The drone stands on its camera frame. Each side of it has an inner and an outer plate; this is the inner one, 300 a year, the same for left and right.

Heights are from the floor, offsets fore and aft from the centreline. At 189 mm is the middle of a cross beam: two plates, 46 mm high, 1.52 mm thick and 40 mm apart inside, which you may slot. The legs must stay square to it. M3 screws: foot block at 18 mm, ±28 and ±37; spacers at 128, ±23; corner blocks at 177.5, ±16. The camera's bearing housing is at 82: 19 mm spigot, four M3 at radius 13.5. From there, two M3 stop posts sit at radius 24 mm, 59° and 181° round from rearward, counted upward.

The right side's servo has its output at 171.2, a 30 × 14 mm body from 7 below to 23 above, and screws 12 below and 28 above. It slides 1.5 mm to tension a belt. Each foot can push up with 340 N. Leads cross the plate within 8 mm of the centreline: three on the right, between 120 and 150 mm up, and two on the left, at 182 and 186.

All the interfaces lie in one plane, so this is a flat laser-cut plate, 1.52 mm aluminium, anodised. It runs from 12 to 210 mm above the floor, 84 mm wide at the foot block, 64 mm at the bearing and 40 mm at the top, where it fits between the beam plates.

To set the legs square I don't rely on screws with play. Two pairs of tabs, 6 mm high, reach through slots in the beam plates and end flush with their outer faces, 43 mm apart.

The bearing's opening is 19.2 mm, so the housing's spigot locates it and the four screws only clamp. The servo gets a 32 × 14.6 mm window and slotted screw holes for its 1.5 mm of travel. Both sides carry every opening, used or not, so one cut file serves left and right. Two more windows, above the foot and above the bearing, take out metal between the load paths. The upper one also lets the right side's three leads through; the left side's two go through its empty servo window.

The part in FreeCAD (millimetres):

```python
"""Inner side plate."""

import math
import FreeCAD as App
import Part
from FreeCAD import Vector

PLATE = 1.52
M3_CUT, CUT_PLAY = 3.4, 0.2  # a screw hole in cut sheet, and the play of a spigot in it
WINDOW_R = 3.5
ROLL_Z = 189
TILT_Z = 82
BEAM_H = 46
BEAM_GAP = 40
TAB_W = 6
TAB_Z = (-17, 13)
SIDE_GAP = 15
SIDE_SPACER = (23, 128)
SIDE_EDGE = [(12, 22), (22, 12), (42, 12), (42, 25), (24, 44), (32, TILT_Z), (29, 131), (BEAM_GAP / 2, 162)]  # offset fore and aft, height
INNER_TOP = 210
CORNER_BLOCK = (SIDE_GAP, 7.938, 20.637)
CORNER_Z = ROLL_Z - BEAM_H / 2 + 11.5
FOOT_HOLES = [(28, 18), (37, 18)]
HOUSING_SPIGOT = 19
HOUSING_SCREW_R = 13.5
BELT_PITCH = 3
TILT_STAGE = dict(pulley=56, pinion=14, belt=96, width=6)
TILT_SERVO = dict(body=(30, 14), below=24, above=7.5, ears=2, holes=[(-12, 0), (28, 0)])
SERVO_SLIDE = 1.5  # slots for tensioning the belts
TILT_RANGE = (-30, 90)
STOP_D = 6
STOP_R = 24
STOP_BEYOND = 5
HANGER_HEAD, HANGER_EDGE = 6, 6.5
BAR_Y = 20
BAR_Z = -54


def polar(radius, angle, across=0, origin=(0, 0)):
    """The point radius along a line at that angle, and across to its left."""
    c, s = math.cos(math.radians(angle)), math.sin(math.radians(angle))
    return (origin[0] + radius * c - across * s, origin[1] + radius * s + across * c)


def both_sides(points):
    """A closed outline from its right half."""
    return [*points, *((-x, y) for x, y in reversed(points) if x)]


def sheet(edges):
    """The outline's edges, filled and as thick as the plate."""
    return Part.Face(Part.Wire(edges)).extrude(Vector(0, 0, PLATE))


def rounded(points, radius):
    """A polygon with all its corners rounded."""
    corners = [Vector(x, y, 0) for x, y in points]
    arcs = []
    for i, corner in enumerate(corners):
        back = (corners[i - 1] - corner).normalize()
        ahead = (corners[(i + 1) % len(corners)] - corner).normalize()
        half = back.getAngle(ahead) / 2
        reach = radius / math.tan(half)
        middle = corner + (back + ahead).normalize() * (radius / math.sin(half) - radius)
        arcs.append((corner + back * reach, middle, corner + ahead * reach))
    edges = []
    for i, arc in enumerate(arcs):
        edges.append(Part.LineSegment(arcs[i - 1][2], arc[0]).toShape())
        edges.append(Part.Arc(*arc).toShape())
    return sheet(edges)


def rounded_rectangle(length, width, radius, x=0, y=0):
    """A rectangle centred on x, y with rounded corners."""
    a, b = length / 2, width / 2
    return rounded([(x - a, y - b), (x + a, y - b), (x + a, y + b), (x - a, y + b)], radius)


def slot(centres, width, x, y):
    """A slot along X, centred on x, y."""
    a, r = centres / 2, width / 2
    low_left, low_right = Vector(x - a, y - r, 0), Vector(x + a, y - r, 0)
    high_left, high_right = Vector(x - a, y + r, 0), Vector(x + a, y + r, 0)
    return sheet([
        Part.LineSegment(low_left, low_right).toShape(),
        Part.Arc(low_right, Vector(x + a + r, y, 0), high_right).toShape(),
        Part.LineSegment(high_right, high_left).toShape(),
        Part.Arc(high_left, Vector(x - a - r, y, 0), low_left).toShape(),
    ])


def hole(x, y, diameter=M3_CUT):
    return Part.makeCylinder(diameter / 2, PLATE, Vector(x, y, 0))


def pitch_radius(teeth):
    return teeth * BELT_PITCH / 2 / math.pi


def belt_centres(stage):
    """Centre distance at which a stage's belt is taut."""
    big, small, length = pitch_radius(stage["pulley"]), pitch_radius(stage["pinion"]), stage["belt"] * BELT_PITCH
    centres = length / 3
    for _ in range(20):
        lean = math.asin((big - small) / centres)
        centres = (length - math.pi * (big + small) - 2 * lean * (big - small)) / 2 / math.cos(lean)
    return centres


TILT_CENTRES = belt_centres(TILT_STAGE)


def bearing_opening():
    """The hole for a bearing housing's spigot, with its four screws."""
    screws = [hole(*polar(HOUSING_SCREW_R, angle)) for angle in (0, 90, 180, 270)]
    return Part.Compound([hole(0, 0, HOUSING_SPIGOT + CUT_PLAY), *screws])


def servo_opening(servo):
    """Window and screw slots in which a servo slides along X. Its output is at the origin."""
    length, width = servo["body"]
    window = rounded_rectangle(length + SERVO_SLIDE + 0.5, width + 0.6, 2, x=(length - width) / 2)
    return Part.Compound([window, *(slot(SERVO_SLIDE, M3_CUT, x, y) for x, y in servo["holes"])])


CORNER_Y = (BEAM_GAP - CORNER_BLOCK[1]) / 2
SIDE_SCREWS = both_sides([(CORNER_Y, CORNER_Z), SIDE_SPACER, *FOOT_HOLES])


def side_outline(top):
    """A side frame's plate, from the foot block up into the beam, with its screw holes. Y is the height."""
    outline = rounded(both_sides([*SIDE_EDGE, (BEAM_GAP / 2, top)]), WINDOW_R)
    window = rounded(both_sides([(17, 30), (12, 44), (17, 62)]), WINDOW_R)
    return outline.cut([window, *(hole(x, y) for x, y in SIDE_SCREWS)])


def stop_places():
    """Centres of the two stop posts round the bearing. Each catches a straight edge of the arm that the camera swings on, STOP_BEYOND degrees past the end of its tilt."""
    normal = math.atan2(BAR_Y - HANGER_HEAD, -BAR_Z)
    touch = math.degrees(normal - math.acos((HANGER_HEAD * math.cos(normal) + HANGER_EDGE + STOP_D / 2) / STOP_R))
    return [polar(STOP_R, angle, origin=(0, TILT_Z)) for angle in (180 - touch + TILT_RANGE[0] - STOP_BEYOND, touch + TILT_RANGE[1] + STOP_BEYOND)]


tabs = [rounded_rectangle(BEAM_GAP + 2 * PLATE, TAB_W, 0.5, y=ROLL_Z + z) for z in TAB_Z]
plate = side_outline(INNER_TOP).multiFuse(tabs).removeSplitter()
plate = plate.cut([hole(x, y) for x, y in stop_places()])
plate = plate.cut(bearing_opening().translated(Vector(0, TILT_Z, 0)))
servo = servo_opening(TILT_SERVO).rotated(Vector(0, 0, 0), Vector(0, 0, 1), 90)
plate = plate.cut(servo.translated(Vector(0, TILT_Z + TILT_CENTRES, 0)))
plate = plate.cut(rounded(both_sides([(18, 107), (10, 152)]), 5))

result = plate
Part.show(result)
```
